The upper eye of a wheelchair's shock absorber hangs midway between two upright plates. Two of these pieces, one from each side, centre the eye and let it swing.

- The plates' inner faces are 97.3 mm apart, each with an 8.2 mm hole on the eye's axis.
- One M8 bolt runs through plates and eye, tightened to about 10 kN.
- The eye is 24 mm wide with a 12 mm bore, and swings a few degrees as the wheel moves.
- The shock absorber pushes with up to 1,300 N, square to the bolt.
- The bolt's clamp force must not pinch the eye.
- Indoor use, with some damp.
- 80 a year.

The eye has to stay free while the bolt is tight, so the clamp force needs its own path. Each spacer is half the gap long, 48.65 mm, and the two meet end to end inside the eye. Their 11.94 mm spigots are 12.1 mm long each, which leaves the 24 mm eye 0.2 mm of play between the 15.9 mm shoulders.

The spigot's tip is the weak section, where the two spacers meet at mid-span: the 0.5 mm chamfer leaves a ring of 10.94 mm round the 8.2 mm bore. The bolt presses it with 10,000/41.2 = 243 MPa. With clamped ends, the shock's load adds 1,300 × 0.0973/8 = 15.8 N m, or 180 MPa. The sum of 423 MPa is far past the yield of 6061-T6, about 276, so I take 7075-T6, which yields at about 500.

The piece is turned from 15.9 mm bar. Spigot and bore are cut in one chucking, so that they run true, and it is anodised.

The model, in FreeCAD:

```python
"""Tower spacer."""

import FreeCAD as App
import Part
from FreeCAD import Vector

INCH = 25.4
PLATE_M = 6.35
ARM_GAP = 78
ARM_HALF = ARM_GAP / 2 + PLATE_M
BUSH_FLANGE_T = 3
BUSH_PLAY = 0.3
EYE_D, EYE_W, EYE_PLAY, EYE_SPACER_D = 12, 24, 0.2, INCH * 5 / 8
SIDE_GAP = ARM_HALF + BUSH_FLANGE_T + BUSH_PLAY

span = SIDE_GAP

neck, r = (EYE_W + EYE_PLAY) / 2, EYE_D / 2 - 0.03
tip = Part.makeCone(r - 0.5, r, 0.5)
spigot = Part.makeCylinder(r, neck - 0.5, Vector(0, 0, 0.5))
body = Part.makeCylinder(EYE_SPACER_D / 2, span - neck, Vector(0, 0, neck))
bore = Part.makeCylinder(4.1, span + 2, Vector(0, 0, -1))

result = tip.multiFuse([spigot, body]).removeSplitter().cut(bore)
Part.show(result)
```
